- Covers the return spring and rod of a damper in a child's prosthetic knee, and gives a wiper a clean surface to run on.
- Datum: the underside of the rod's eye, measured downward.
- The eye has a 5.8 mm nose. The spring, 8.1 mm outside, pushes the sleeve up against the eye with 17 to 36 N.
- With the knee straight, the wiper's lip is 23.2 mm down; its free bore is 9.3 mm. The sleeve slides 9.9 mm through it.
- At full stroke, with warm oil, a plunger's face comes up to 24.8 mm.
- Around it is a slot 10.4 mm wide.
- Dirt, rain and sweat. A thousand are needed yearly.

The wiper rubs on this surface at every step, so I choose acetal, which slides well and doesn't corrode. It is turned from bar, because a moulded tube would want draft, and the wiper needs a parallel outside.

The length is tightly bounded: more than 23.2 mm to stay in the wiper, less than 24.8 mm to miss the plunger. At 24.5 mm it has 1.3 and 0.3 mm to spare.

Outside it is 9.6 mm, which presses the lip open by 0.15 mm all round and clears the slot. The 0.6 mm wall leaves an 8.4 mm bore, 0.15 mm off the spring. A 1 mm lid with a 5.9 mm hole fits over the nose, and the spring holds it there, so there is no other fastening. The lower edge is chamfered to pass the lip.

The part in FreeCAD (millimetres):

```python
"""Sleeve."""

import FreeCAD as App
import Part
from FreeCAD import Vector

SEAT_LEAD = 0.15
SLEEVE_Z, SLEEVE_TOP, SLEEVE_D, SLEEVE_WALL, SLEEVE_LID, SLEEVE_LEAD = 54.2, 78.7, 9.6, 0.6, 1, 0.2  # the diameter and the lead-in are outside
EYE_NOSE_D = 5.8


def revolved(*points):
    profile = [Vector(x, 0, z) for x, z in points]
    face = Part.Face(Part.makePolygon(profile + profile[:1]))
    return face.revolve(Vector(0, 0, 0), Vector(0, 0, 1), 360)


def make_sleeve():
    """It is parallel, for the wiper. z runs up toward the eye, whose underside is at z = SLEEVE_TOP."""
    r, lid, hole = SLEEVE_D / 2, SLEEVE_TOP - SLEEVE_LID, (EYE_NOSE_D + 0.1) / 2
    bore = r - SLEEVE_WALL
    return revolved((bore + SEAT_LEAD, SLEEVE_Z), (r - SLEEVE_LEAD, SLEEVE_Z), (r, SLEEVE_Z + SLEEVE_LEAD), (r, SLEEVE_TOP), (hole, SLEEVE_TOP), (hole, lid), (bore, lid),
                    (bore, SLEEVE_Z + SEAT_LEAD))


result = make_sleeve()
Part.show(result)
```
